Design the base plate of a 2.8 kg indoor rover. Take x leftward from the centre line, y rearward from the front axle, heights from the plate's underside.

- Room: 182 mm between side panels, y -28 to 218.
- Panels fix at x ±86, y 21, 72, 104, 179; their 3 x 10 keys sit at y 58 and 120. The nose fixes at x ±26, y -20.5.
- Motor mounts fix below at x ±64 and ±82, y 0 and 200, with 8 x 12 keys between. Each brings 7 N of wheel load, acting at x ±152.
- Deck pillars: x ±75, y 55 and 135, height 8. Controller: holes 100 x 66 about y 168, height 9; its USB socket is reached through the pack's opening. Pack clamp: x ±42, y 68 and 112, height 26.4; the pack's cover fixes below the same points.
- The 68 x 56 x 19 pack (middle y 68) and its plug enter from below.
- Fuse holder: 12 mm, x -70, y 117.

Motor leads need anchoring, boards need air. Two a year.

With this many seats at different heights and only two plates a year, I print it in PETG, underside on the bed, so every boss grows upward. At 245.5 x 181.6 mm it leaves 0.2 mm to each side panel and fits a 250 mm bed.

Each wheel pushes up 70 mm outside its outer mount screw, about 0.5 N m, which would bend a bare 4 mm plate. A rib 160 long, 3 thick and 9 high therefore crosses the plate near each axle. Pockets take the keys of mounts and panels, so the screws only clamp.

The pack's opening is 73 x 59 mm, with a narrower 60 x 29 mm bay behind it for the plug and two fingers. A 12 mm high kerb guides the pack and stiffens the edge, and a 1.5 mm chamfer leads it in. Bosses 9 mm across hold brass inserts. Four posts with tunnels take cable ties for the motor leads, and fourteen 40 x 5 mm slots let air in.

The model, in CadQuery:

```python
"""Floor. Its length lies along x, as on the printer's bed: x runs rearward from the front axle, y to the right, z up from the underside.

floor_plate() has the brief's x and y, but heights from the ground, with the underside at 78.
"""

import cadquery as cq

WHEELBASE = 200
MOUNT_SCREWS_X = (64, 82)
MOUNT_KEY = (8, 12, 3)
BODY_W, SIDE_T, SKIN_T, FLOOR_T, FLOOR_Z = 190, 4, 3, 4, 78
GAP = 0.2
LEAD_IN = 0.3
FLOOR_REAR = 217.5
NOSE_Y = -28
LUG_X, LUG_W, LEDGE = 86, 9, 3
FLOOR_LUGS_Y = (21, 72, 104, 179)
KEYS_Y, KEY_L = (58, 120), 10
FLOOR_RIBS_Y, FLOOR_RIB = (-14, 209.5), (160, 3, 9)
NOSE_FOOT_X = 26
PILLAR_X = 75
PILLARS_Y = (55, 135)
PILLAR_BOSS = 4
BATTERY = (68, 56, 19)
BATTERY_Y = 68
BATTERY_POSTS = 84
BAY, BAY_Y, PLUG_BAY, BAY_LEAD_IN, KERB = (73, 59), 67, (60, 29), 1.5, (2, 12)  # for packs up to 70 x 57.5
PAD = (60, 14, 5)
PAD_SQUEEZE = 1.6
KERB_GAP = 24
PACK_SOCKET_Y = 112
SADDLE = (12, 8)
SADDLE_BAR = 2
TIE_W = 2.5
TIE_T = 1
FRONT_SADDLE = (62, 62, 103)
REAR_SADDLE = (70, 167, 104)
REAR_SADDLE_TURN = 66
CONTROLLER_Y = 168
CONTROLLER_HOLES = (100, 66)
BOSS_H = 5
FUSE_AT = (-70, 117)
CLEARANCE = {2: 2.4, 2.2: 2.5, 2.5: 2.8, 3: 3.4, 4: 4.5}
INSERT_L = {2: 3, 2.5: 4, 3: 6}
OUTER_X = BODY_W / 2
INNER_X = OUTER_X - SIDE_T
PANEL_W = 2 * (INNER_X - GAP)
FLOOR_TOP = FLOOR_Z + FLOOR_T
BAR_Z = FLOOR_TOP + BATTERY[2] + PAD[2] - PAD_SQUEEZE
OPENING_L, OPENING_Y = BAY[1] + PLUG_BAY[1], BAY_Y + PLUG_BAY[1] / 2
CONTROLLER_Z = FLOOR_TOP + BOSS_H


def grid(pitch, middle=(0, 0)):
    """The four corners of a rectangle."""
    return [(middle[0] + i * pitch[0] / 2, middle[1] + k * pitch[1] / 2) for i in (1, -1) for k in (-1, 1)]


CORNERS = [(side, y) for y in (0, WHEELBASE) for side in (1, -1)]
MOTOR_SADDLES = [((side * at[0], *at[1:]), 90 + side * turn)
                 for at, turn in ((FRONT_SADDLE, 0), (REAR_SADDLE, REAR_SADDLE_TURN)) for side in (1, -1)]
FLOOR_SCREWS = [(side * LUG_X, y) for side in (1, -1) for y in FLOOR_LUGS_Y]
FOOT_SCREWS = [(side * NOSE_FOOT_X, NOSE_Y + SKIN_T + LUG_W / 2) for side in (1, -1)]
MOUNT_SCREWS = [(side * x, y) for side, y in CORNERS for x in MOUNT_SCREWS_X]
PILLARS = [(side * PILLAR_X, y) for side in (1, -1) for y in PILLARS_Y]
PILLAR_Z = FLOOR_TOP + PILLAR_BOSS
CONTROLLER_POINTS = grid(CONTROLLER_HOLES, (0, CONTROLLER_Y))
BAR_POINTS = [(side * BATTERY_POSTS / 2, y) for y in (BATTERY_Y, PACK_SOCKET_Y) for side in (1, -1)]


def level(height):
    """A workplane at that height."""
    return cq.Workplane("XY", origin=(0, 0, height))


def insert_holes(part, workplane, points, size=3, depth=None):
    """Holes with a lead-in, down from each point."""
    diameter = size + 1
    return (
        part.copyWorkplane(workplane)
        .pushPoints(points)
        .cskHole(diameter, diameter + 2 * LEAD_IN, 90, depth or INSERT_L[size] + 1.5)
    )


def block(size, at):
    """A box that stands on the point at."""
    return cq.Workplane("XY", origin=at).box(*size, centered=(True, True, False))


def saddle(top, turn):
    """A post with a tunnel for a cable tie."""
    height = top[2] - FLOOR_TOP
    return (
        block((*SADDLE, height), (0, 0, -height))
        .cut(block((TIE_W + 1, SADDLE[1], TIE_T + 0.8), (0, 0, -SADDLE_BAR - TIE_T - 0.8)))
        .rotate((0, 0, 0), (0, 0, 1), turn)
        .translate(top)
    )


def bay(margin, bottom, height):
    """The opening in the floor: the pack's bay, and behind it a narrower one for its plug and two fingers."""
    pack = block((BAY[0] + 2 * margin, BAY[1] + 2 * margin, height), (0, BAY_Y, bottom))
    plug = block((PLUG_BAY[0] + 2 * margin, OPENING_L + 2 * margin, height), (0, OPENING_Y, bottom))
    return pack.union(plug)


def floor_plate():
    floor = (
        level(FLOOR_Z)
        .center(0, (FLOOR_REAR + NOSE_Y) / 2)
        .rect(PANEL_W, FLOOR_REAR - NOSE_Y)
        .extrude(FLOOR_T)
        .edges("|Z").fillet(3)
        .faces("<Z").edges().chamfer(0.4)
    )
    floor = floor.cut(
        level(FLOOR_Z)
        .pushPoints([(side * INNER_X, y) for side in (1, -1) for y in KEYS_Y])
        .rect(2 * (LEDGE + GAP), KEY_L + 2 * GAP)
        .extrude(FLOOR_T)
    )
    floor = floor.cut(
        level(FLOOR_Z)
        .pushPoints([(side * sum(MOUNT_SCREWS_X) / 2, y) for side, y in CORNERS])
        .rect(MOUNT_KEY[0] + 2 * GAP, MOUNT_KEY[1] + 2 * GAP)
        .extrude(FLOOR_T)
    )
    floor = floor.cut(
        level(FLOOR_Z)
        .pushPoints([(12 * i, y) for y in (CONTROLLER_Y, 8) for i in range(-3, 4)])
        .slot2D(40, 5, 90)  # air inlets
        .extrude(FLOOR_T)
    )

    floor = floor.union(bay(KERB[0], FLOOR_TOP, KERB[1]))
    floor = floor.cut(bay(0, FLOOR_Z, FLOOR_T + KERB[1]))  # the pack and its plug go in from below
    floor = floor.edges(
        cq.selectors.BoxSelector(
            (-BAY[0] / 2 - 0.5, OPENING_Y - OPENING_L / 2 - 0.5, FLOOR_Z - 0.1),
            (BAY[0] / 2 + 0.5, OPENING_Y + OPENING_L / 2 + 0.5, FLOOR_Z + 0.1),
            boundingbox=True,
        )
    ).chamfer(BAY_LEAD_IN)
    floor = floor.cut(block((KERB_GAP, 2 * KERB[0], KERB[1]), (0, OPENING_Y + OPENING_L / 2, FLOOR_TOP)))  # a gap in the kerb: the controller's USB socket is reached through the opening
    floor = floor.cut(level(FLOOR_Z).pushPoints([FUSE_AT]).circle(12.4 / 2).extrude(FLOOR_T))

    for y in FLOOR_RIBS_Y:  # keep the axles from sagging
        floor = floor.union(block(FLOOR_RIB, (0, y, FLOOR_TOP)))
    for top, turn in MOTOR_SADDLES:
        floor = floor.union(saddle(top, turn))
    floor = floor.union(
        block((2 * NOSE_FOOT_X - LUG_W - 2 * GAP, LEDGE, LEDGE), (0, NOSE_Y + SKIN_T + GAP + LEDGE / 2, FLOOR_TOP))
    )  # locates the nose by its feet

    for points, z in ((PILLARS, PILLAR_Z), (CONTROLLER_POINTS, CONTROLLER_Z), (BAR_POINTS, BAR_Z)):
        floor = floor.union(level(FLOOR_TOP).pushPoints(points).circle(LUG_W / 2).extrude(z - FLOOR_TOP))
    floor = insert_holes(floor, level(PILLAR_Z), PILLARS, depth=FLOOR_T + BOSS_H)
    floor = insert_holes(floor, level(CONTROLLER_Z), CONTROLLER_POINTS, depth=FLOOR_T + BOSS_H)
    floor = insert_holes(floor, level(BAR_Z), BAR_POINTS)
    underside = cq.Workplane(cq.Plane((0, 0, FLOOR_Z), (1, 0, 0), (0, 0, -1)))  # its y runs forward
    floor = insert_holes(floor, underside, [(x, -y) for x, y in BAR_POINTS])
    return floor.cut(
        level(FLOOR_Z)
        .pushPoints(FLOOR_SCREWS + FOOT_SCREWS + MOUNT_SCREWS)
        .circle(CLEARANCE[3] / 2)
        .extrude(FLOOR_T)
    )


result = floor_plate().translate((0, 0, -FLOOR_Z)).rotate((0, 0, 0), (0, 0, 1), -90)
```
